If a slide's control fails, its carriage runs on into the end support. Two elastic stops at each end must catch it. This is one of them.

- Energy: 10 J shared by two stops, so 5 J each, from 0.5 m/s.
- First contact is 5 mm before the support's face, and the carriage must stop within those 5 mm.
- Seat: a round pocket in the aluminium support, 17 mm across and 9 mm deep, with a 0.5 mm chamfer at its mouth. The stop must stay in it without loose parts.
- Striker: a flat steel plate, square to the pocket's axis. Its nearest edges lie 5.3 mm to one side of that axis and 6.1 mm above it. A screw head 5.7 mm across and 1.65 mm high stands on it, in line with the pocket, and must not be struck.
- Oil mist and grease are present.
- 2,000 a year.

5 J within 5 mm means a peak near 2 x 5/0.005 = 2,000 N if the force rises evenly. I choose TPU of 95 Shore A, injection moulded, since it stands grease and 2,000 a year pay for a simple mould.

The stop is a tube 14 mm long: 9 in the pocket and 5 outside. Using the full length keeps the squeeze to 5/14, or 36 %. A 7 mm bore lets the screw head pass inside. The ring between 14 and 7 mm has 115 mm², so the peak is about 17 MPa. Two of the striker's edges lie inside the ring's outline, so the real force curve and the wear at those edges must be tested.

Rubber-like material needs room to bulge, so the body leaves about 1.4 mm all round in the pocket. That is not quite enough for the whole stroke: squeezed by 36 %, a free body swells by 1/√0.64, or 1.25 times, to about 17.6 mm. It meets the 17 mm wall after some 4.4 mm. From there the rubber must move into the bore and the force rises faster, so the peak may pass 2,000 N. Until then only the foot, 17.3 mm across and 2 thick, touches the wall. Its 0.3 mm of press holds the stop in place. Body and bore taper by half a degree for the mould, and a 0.8 mm radius eases the corner at the foot.

The model, in CadQuery:

```python
"""Bumper. Z = 0 is the foot's underside, on the pocket's floor; the support's face lies at Z = 9."""

import math
import cadquery as cq

DRAFT = 1  # degrees between opposite walls; each leans by half of it
BUMPER_D = 14
BUMPER_BORE = 7
BUMPER_L = 14
BUMPER_POCKET_D, BUMPER_FOOT_T, BUMPER_NIP = 17, 2, 0.3  # the foot is pressed into a pocket that leaves room to bulge

narrow = BUMPER_L * math.tan(math.radians(DRAFT / 2))
foot_r = (BUMPER_POCKET_D + BUMPER_NIP) / 2
neck_r = BUMPER_D / 2 + narrow * (1 - BUMPER_FOOT_T / BUMPER_L)  # the body where it meets the foot

bumper = (
    cq.Workplane("XZ")
    .polyline(
        [
            (BUMPER_BORE / 2 + narrow, 0),
            (foot_r, 0),
            (foot_r, BUMPER_FOOT_T),
            (neck_r, BUMPER_FOOT_T),
            (BUMPER_D / 2, BUMPER_L),
            (BUMPER_BORE / 2, BUMPER_L),
        ]
    )
    .close()
    .revolve(360, (0, 0), (0, 1))
)
bumper = bumper.faces(">Z").edges(cq.selectors.RadiusNthSelector(-1)).fillet(1)
bumper = bumper.faces("|Z").faces(">Z[1]").edges(cq.selectors.RadiusNthSelector(0)).fillet(0.8)

result = bumper
```
